- Holds a shelf for an air cylinder against the flat front of an iron slide. The cylinder stands on the shelf and presses it down.
- Datum: a point on the slide's front face.
- The slide has four M12 threads, at ±31 mm across and at heights -70 and +30 mm.
- The flat land around the datum reaches 64 mm to one side, 78 mm to the other, 125 mm up and 170 mm down.
- Shelf: 20 mm plate, 100 mm wide, top at +100 mm. Under its middle is a gusset, 15 mm thick and 180 mm tall.
- Load: 2.1 kN downward, 275 mm in front of the slide's face and 70 mm to one side.
- Indoors, dusty. Needed: 60 a year.

The load pulls the top of this plate off the slide with 2.1 x 0.275 = 0.58 kN m. The plate is 200 mm tall, so it tips about an edge 130 mm below the upper screws, and each of those then carries about 2.1 kN. That is light work for M12.

It is 100 x 200 x 20 flat bar in S235, sawn and drilled in a jig. The width matches the shelf, and the height matches shelf plus gusset, so both can be welded on along their full edges. The gusset comes down between the two columns of holes, with 23.5 mm from its face to each screw's centre.

The holes are 13.5 mm, so the shelf can be shifted a little to line up the cylinder. The upper row lies 50 mm below the shelf's underside, which leaves room for screw head and key. The outline stays within the slide's flat land on every side.

The model, in CadQuery:

```python
"""Shelf back, drawn lying down: the datum is the origin, y is up in use, and z points away from the slide."""

import cadquery as cq


def both(half, about=0):
    return about - half, about + half


def grid(us, vs):
    return [(u, v) for u in us for v in vs]


CLEAR = {3: 3.4, 4: 4.5, 5: 5.5, 6: 6.6, 8: 9, 10: 11, 12: 13.5, 16: 17.5, 20: 22, 24: 26}
SHELF_BACK = (100, 200, 20)
SHELF_BOLTS = grid(both(31), (-70, 30))


def flat(size, *holes):
    """A plate that lies on z = 0, centred in x and y, with rows of (diameter, points) through it."""
    piece = cq.Workplane("XY").box(*size, centered=(True, True, False))
    for d, points in holes:
        piece = (
            piece.faces(">Z")
            .workplane(origin=(0, 0, size[2]))
            .pushPoints(points)
            .hole(d)
        )
    return piece


result = flat(SHELF_BACK, (CLEAR[12], SHELF_BOLTS))
```
